- A loose spacer on the pivot pin of a gripper jaw. It keeps the swinging arm from drifting sideways.
- It sits on a 19.94 mm pin, between the arm's face and the 30 mm flange of a plain bush. The distance between them is 37.7 mm. The arm's hole, in which a thicker part of the pin is pressed, is 22 mm wide at that face.
- The arm swings about 45° and must stay free to move; 0.2 mm of end play is wanted.
- Side thrust when the robot swings fast: up to 500 N.
- It hangs at the end of a robot arm, so it should be light.
- 1,600 a year.

At 500 N, strength isn't the question; mass and a square end are. So the sleeve is turned from 6061-T6 and drilled in the same setting.

It is 37.5 mm long, which leaves the wanted 0.2 mm. The bore is 20.5 mm, over half a millimetre larger than the pin, so it slides on by hand and never acts as a bearing.

The outside is 28 mm, just inside the bush's 30 mm flange, so the whole end face is supported. The outer edges are chamfered by 1 mm, which leaves a face of 201 mm², and the thrust presses it on the bush with 2.5 MPa. At the other end the arm's 22 mm hole leaves 151 mm² to bear, with 3.3 MPa, which is still little for 6061-T6. With both ends alike, it can't be fitted the wrong way round.

The part in FreeCAD (millimetres):

```python
"""Jaw spacer."""

import FreeCAD as App
import Part
from FreeCAD import Vector

JAW_GAP = 93.4
SWING_ARM_T = 15
JAW_PIN_D = 20
JAW_SPACER_D = 28
BUSH = (23, 30, 1.5, 16.5)  # bush: outside, flange, its thickness, length

JAW_SPACER_L = (JAW_GAP - SWING_ARM_T) / 2 - BUSH[2] - 0.2


def make_jaw_spacer():
    spacer = Part.makeCylinder(JAW_SPACER_D / 2, JAW_SPACER_L)
    rims = [e for e in spacer.Edges if isinstance(e.Curve, Part.Circle)]
    spacer = spacer.makeChamfer(1, rims)
    bore = Part.makeCylinder(JAW_PIN_D / 2 + 0.25, JAW_SPACER_L + 2, Vector(0, 0, -1))
    return spacer.cut(bore)


result = make_jaw_spacer()
Part.show(result)
```
